The oil store of a hand pump is a soft rubber bladder, filled through a rubber stem 10 mm long, 10 mm outside and 6 mm in bore, which opens straight into the oil room at its inner end. This stopper closes the stem against oil at about atmospheric pressure, must not work out in any position of the tool, and is pulled by hand for topping up; 2,000 are needed a year.

Rubber that is stretched over a smooth shank seals by itself, so the plug needs no thread or O-ring. The shank is 6.8 mm across and stretches the 6 mm bore by 13 per cent along its whole 10 mm.

Friction alone might let it creep out. A barb of 8 mm therefore stands just beyond the stem's inner end and hooks behind it. From there a cone narrows to 5 mm over 2.5 mm, which starts the plug in the bore.

A head, 11 mm across and 2 mm thick, stops it at the right depth.

There is next to no load, so cost decides the material: free-cutting steel 11SMnPb30, turned from bar in one set-up and zinc plated.

The model, in FreeCAD:

```python
"""Fill plug."""

import FreeCAD as App
import Part
from FreeCAD import Vector

BREAK = 0.5
STEM_BORE = 6
STEM_L = 10
BARB_D = 8
BARB_L = 3
FILL_D = 6.8
FILL_HEAD_D = 11
FILL_HEAD_T = 2


def turned(*corners):
    """A solid about Z from the corners (diameter, z) of its half section."""
    points = [Vector(d / 2, 0, z) for d, z in corners]
    section = Part.Face(Part.makePolygon(points + points[:1]))
    return section.revolve(Vector(0, 0, 0), Vector(0, 0, 1), 360)


plug = turned(
    (0, -FILL_HEAD_T),
    (FILL_HEAD_D - 2 * BREAK, -FILL_HEAD_T),
    (FILL_HEAD_D, -FILL_HEAD_T + BREAK),
    (FILL_HEAD_D, 0),
    (FILL_D, 0),
    (FILL_D, STEM_L),
    (BARB_D, STEM_L),
    (BARB_D, STEM_L + 0.5),
    (STEM_BORE - 1, STEM_L + BARB_L),
    (0, STEM_L + BARB_L),
)

result = plug
Part.show(result)
```
